A small camera sits in a ball that tilts inside a helicopter's turret. The camera goes in through the ball's open right side. This part closes that side and passes the tilt servo's torque to the ball.

Distances are from the ball's centre, sideways along the tilt axis.

- The ball has a radius of 60 mm. Its open rim is flat and lies 25 mm out.
- Three pillars end at the rim, 50 mm above, below and behind the axis, each piloted for a 2.2 mm tapping screw. The lens is in front.
- The servo's hexagon drive, 5 mm across flats, reaches from 28 mm to 23 mm out, with corners pointing fore and aft.
- The camera's side is 19 mm out; the fixed arm outside is 31 mm out.
- Torque: 0.2 N m in use, 0.4 N m at stall.
- Outdoors, in rain. The camera must stay accessible.
- 30 a year.

The lid has to continue a sphere on its edge and hold a hexagon at its middle. Sintered nylon, PA12, gives both in one piece without a mould, and it is painted like the ball.

The plate is a 2 mm slice of the 60 mm sphere, from 25 to 27 mm out. That leaves 4 mm to the fixed arm, enough for the screw heads.

Two millimetres is too thin for the drive, so a 12 mm boss runs inward to 21 mm, 2 mm short of the camera. Its hexagonal socket is 4.5 mm deep. The servo's drive engages for 4 mm and stops 0.5 mm before the floor. The wall outside the corners is 3.3 mm as sintered, and 3.1 mm once the socket is filed to the drive. The drive presses square to the socket's flats, so at a corner its lever is only half a flat, 1.45 mm. At stall each corner carries about 0.4 / (6 × 0.00145) = 46 N. If the pressure rises evenly from the middle of each flat to its corner, it peaks at 3 × 0.4 / (6 × 0.004 × 0.00145²) = 24 MPa, half of PA12's strength of about 48 MPa.

Sintering strays by about 0.2 mm either way. In a socket of the drive's own 5 mm, the drive may not enter, or may have over 4° of play either way, too much to aim a camera. So the socket is 4.7 mm across flats. It comes out at 4.9 mm at most, and is filed to a push fit on the drive, with a needle file cut off square to reach the floor.

Three 2.5 mm clearance holes match the pillars, so once the ball is out of the turret, the lid comes off with three screws and a thin blade for its sealant.

No screw holds the lid's front half, so on a dry rim it would let rain reach the camera. A thin bead of neutral-cure silicone therefore goes on the rim and round the three pilot holes before the lid is screwed down. It is cut to open the ball, and laid afresh each time.

The part in FreeCAD (millimetres):

```python
"""Ball lid."""

import math
import FreeCAD as App
import Part
from FreeCAD import Vector

TURRET_WALL = 2
BALL_R = 60
BALL_HALF = 27
LID_SCREWS = [(0, 50), (0, -50), (50, 0)]

X_DIR = Vector(1, 0, 0)


def sin(degrees):
    return math.sin(math.radians(degrees))


def cos(degrees):
    return math.cos(math.radians(degrees))


def ring_of(radius, count, start=0):
    return [(radius * cos(start + 360 * k / count), radius * sin(start + 360 * k / count)) for k in range(count)]


def ball_slice(radius, x0, x1):
    ball = Part.makeSphere(radius, Vector(0, 0, 0), X_DIR)
    return ball.common(Part.makeBox(x1 - x0, 200, 200, Vector(x0, -100, -100)))


lid = ball_slice(BALL_R, -BALL_HALF, TURRET_WALL - BALL_HALF)
boss = Part.makeCylinder(12 / 2, 6, Vector(-BALL_HALF, 0, 0), X_DIR)
lid = lid.fuse(boss).removeSplitter()

corners = [Vector(-BALL_HALF, y, z) for y, z in ring_of(4.7 / 2 / cos(30), 6)]
socket = Part.Face(Part.makePolygon(corners + corners[:1])).extrude(X_DIR * 4.5)
lid = lid.cut(socket)  # socket, to be filed to fit the servo's 5 mm hexagon drive

for y, z in LID_SCREWS:  # screwed down on a bead of silicone
    lid = lid.cut(Part.makeCylinder(2.5 / 2, TURRET_WALL, Vector(-BALL_HALF, y, z), X_DIR))

result = lid
Part.show(result)
```
